- Job: close a small power and data hub on a robot's column while leaving its connectors open to plugs. Ten a year.
- Datum: centre of the circuit board's top face, which is flush with the box's rim.
- Box: 66 × 105 mm outside, 6 mm corner radii, 2 mm walls.
- Board: 1.6 mm thick, loose on four posts at (±23, ±42). It has 3.2 mm holes there, over 2.3 mm pilot holes in the posts.
- Screws: four 2.9 × 9.5 mm tapping screws with pan heads, 5.6 mm across and 2.4 mm high.
- Supply header: 15.6 × 8.2 mm at (0, −40), 14 mm high.
- Branch headers: 10.2 × 5.2 mm at (−14, −16), (0, −16) and (14, −16), 11 mm high.
- Data headers: 12.5 × 4.5 mm at (±15, −1), 6 mm high; their plugs have the same outline and, plugged in, end 10 mm above the board.
- Plugs are pushed in and pulled out by hand. Dry indoor air.

The board is loose until the lid goes on, so the lid should clamp it as well as cover it. Four bosses reach down to the board's top face, and the same screws pass through lid and board into the posts. The lid's rim stops 0.5 mm short of the bosses' ends, so that they land first. A rim level with them would leave nothing to squeeze: with a thin board or a post that prints low, it would land first and leave the board loose by some tenths of a millimetre. The gap of 0.5 mm that this leaves between lid and box does no harm in dry indoor air.

I print it in PA12 powder: six openings and four counterbored bosses then need no tooling.

The lid is 6.4 mm high with a 2 mm roof. That leaves the supply header 7.6 mm and the branch headers 4.6 mm proud. The data headers end 0.4 mm below the top, but their plugs stand out and can be gripped. Each opening has 1 mm of play all round for the placing of the headers.

The counterbores leave 2 mm under the screw heads. The outer edge is rounded to 4 mm, which thins the shell to about 1.2 mm at the inner corner; nothing bears there.

The part in CadQuery (millimetres):

```python
"""Hub lid. z = 0 is the outside of the box's floor; the board's top face, the datum, is at z = 22.1."""

import cadquery as cq

BOTH = (-1, 1)


def corners(x, y):
    return [(i * x, j * y) for i in BOTH for j in BOTH]


M3_CLEAR = 3.4
HUB = (66, 105)
HUB_DEEP = 28.5
HUB_WALL = 2
HUB_ROUND = 6
HUB_EDGE = 4
HUB_BOSS = 20.5
HUB_POST = 8.5
HUB_SEAT = 2
HUB_GAP = 0.5  # between the rims of lid and box, so that the bosses land first, on the board
HUB_SCREWS = corners(23, 42)
BOARD = 1.6
HUB_SUPPLY, HUB_POWER, HUB_BUS = (0, -40), [(-14, -16), (0, -16), (14, -16)], [(15, -1), (-15, -1)]  # in; the three branches; in and out
XT60_BODY = (15.6, 8.2)
XT30_BODY = (10.2, 5.2)
BUS_HEADER_BODY = (12.5, 4.5)
HUB_CONNECTORS = {"supply": (XT60_BODY, [HUB_SUPPLY]), "power": (XT30_BODY, HUB_POWER), "bus": (BUS_HEADER_BODY, HUB_BUS)}

top = HUB_BOSS + BOARD
part = (
    cq.Workplane("XY", origin=(0, 0, top + HUB_GAP))
    .rect(*HUB)
    .extrude(HUB_DEEP - top - HUB_GAP)
    .edges("|Z")
    .fillet(HUB_ROUND)
    .faces(">Z")
    .edges()
    .fillet(HUB_EDGE)
)
cavity = (
    cq.Workplane("XY", origin=(0, 0, top))
    .rect(HUB[0] - 2 * HUB_WALL, HUB[1] - 2 * HUB_WALL)
    .extrude(HUB_DEEP - HUB_WALL - top)
    .edges("|Z")
    .fillet(HUB_ROUND - HUB_WALL)
)
part = part.cut(cavity)

for body, spots in HUB_CONNECTORS.values():
    openings = (
        cq.Workplane("XY")
        .pushPoints(spots)
        .rect(body[0] + 2, body[1] + 2)
        .extrude(HUB_DEEP)
        .edges("|Z")
        .fillet(1)
    )
    part = part.cut(openings)

posts = (
    cq.Workplane("XY", origin=(0, 0, top))
    .pushPoints(HUB_SCREWS)
    .circle(HUB_POST / 2 + 0.5)
    .extrude(HUB_DEEP - top)
)
result = (
    part.union(posts)
    .faces(">Z")
    .workplane(origin=(0, 0, HUB_DEEP))
    .pushPoints(HUB_SCREWS)
    .cboreHole(M3_CLEAR, 2 * 3.1, HUB_DEEP - top - HUB_SEAT)
)
```
